Where a servo's lead leaves the case, something has to keep it from chafing on the edge and kinking.
- The lead is flat: three cores side by side, each 1.3 mm thick.
- It passes through an opening 6 mm wide and 2.4 mm high, in a wall 1.9 mm thick. The opening is a notch in one case part, closed by another over the outer 1 mm of the wall, so the boot can be laid in before the case is shut.
- Inside, 4 mm of height is free, centred on the lead.
- Outside, up to 7 mm may stand out from the wall. The servo is pushed through a tight bay opening, so whatever stands out has to give.
- It may not slip in or out when the lead is tugged.
- Dusty surroundings, -10 to 50 °C; 100,000 a year.

The boot has to bend with the lead and fold when the servo goes into its bay, so it is a moulded thermoplastic rubber. The mould parts in the lead's plane, and a slide forms the passage.

Two collars of 8 x 3.4 mm trap the wall between them, one 1.4 mm thick outside and one 1 mm inside. Both are wider than the 6 mm opening, so the boot cannot be pulled through. The neck between them is 2 mm long for the 1.9 mm wall.

The neck is 2.9 mm high in a 2.4 mm opening. Closing the case squeezes its outer 1 mm by 0.5 mm, which takes up the 0.06 mm of play round the lead and grips it.

Outside, the tail narrows from 6.6 x 2.9 to 5.2 x 2.3 mm over its length and ends 5.7 mm from the wall. It is stiffest at the case and softest at the tip, so the lead bends gradually.

CAD program (build123d, mm):

```python
"""Cable boot. x = 0 is the face that bears on the case; the lead runs along x. The case squeezes the neck onto the lead."""

from math import radians, tan
from build123d import *

LENGTH = 40.7
LOWER_SEAM_Z = 4.4
UPPER_SEAM_Z = 25.4
DRAFT = 0.5
LIP, LIP_PLAY = 0.8, 0.1
WIRE_D, LEAD_Z = 1.3, 3.2
BOOT_L, BOOT_TIP, BOOT_ROOT, BOOT_COLLAR, BOOT_COLLAR_T, BOOT_R = 5.7, (5.2, 2.3), (6.6, 2.9), (8, 3.4), 1.4, 0.4
NOTCH_W, BOOT_KEEPER_T, BOOT_PLAY, BOOT_SQUEEZE = 6, 1, 0.03, 0.5
CASE_TAPER = 2 * (UPPER_SEAM_Z - LOWER_SEAM_Z) * tan(radians(DRAFT))
FOOT_L = LENGTH - CASE_TAPER
LOWER_WALL = CASE_TAPER / 2 + 1
BASE_ROOM_INSET = LIP_PLAY + LIP
NOTCH_Z = 2 * LEAD_Z - LOWER_SEAM_Z
BOOT_NECK_L = FOOT_L / 2 - LENGTH / 2 + LOWER_WALL + BASE_ROOM_INSET + 3 * BOOT_PLAY


def boot_bore(start, end):
    with BuildPart() as bore:
        with BuildSketch(Plane.YZ.offset(start)):
            SlotOverall(3 * WIRE_D + 2 * BOOT_PLAY, WIRE_D + 2 * BOOT_PLAY)
        extrude(amount=end - start)
    return bore.part


with BuildPart() as boot:
    for x, size in ((-BOOT_L, BOOT_TIP), (-BOOT_COLLAR_T, BOOT_ROOT)):
        with BuildSketch(Plane.YZ.offset(x)):
            RectangleRounded(*size, BOOT_R)
    loft(ruled=True)
    for x, t in ((-BOOT_COLLAR_T, BOOT_COLLAR_T), (BOOT_NECK_L, BOOT_KEEPER_T)):
        with BuildSketch(Plane.YZ.offset(x)):
            RectangleRounded(*BOOT_COLLAR, BOOT_R)
        extrude(amount=t)
    with BuildSketch(Plane.YZ):
        Rectangle(NOTCH_W, LOWER_SEAM_Z - NOTCH_Z + BOOT_SQUEEZE)
    extrude(amount=BOOT_NECK_L)
    add(boot_bore(-BOOT_L, BOOT_NECK_L + BOOT_KEEPER_T), mode=Mode.SUBTRACT)

result = boot.part
```
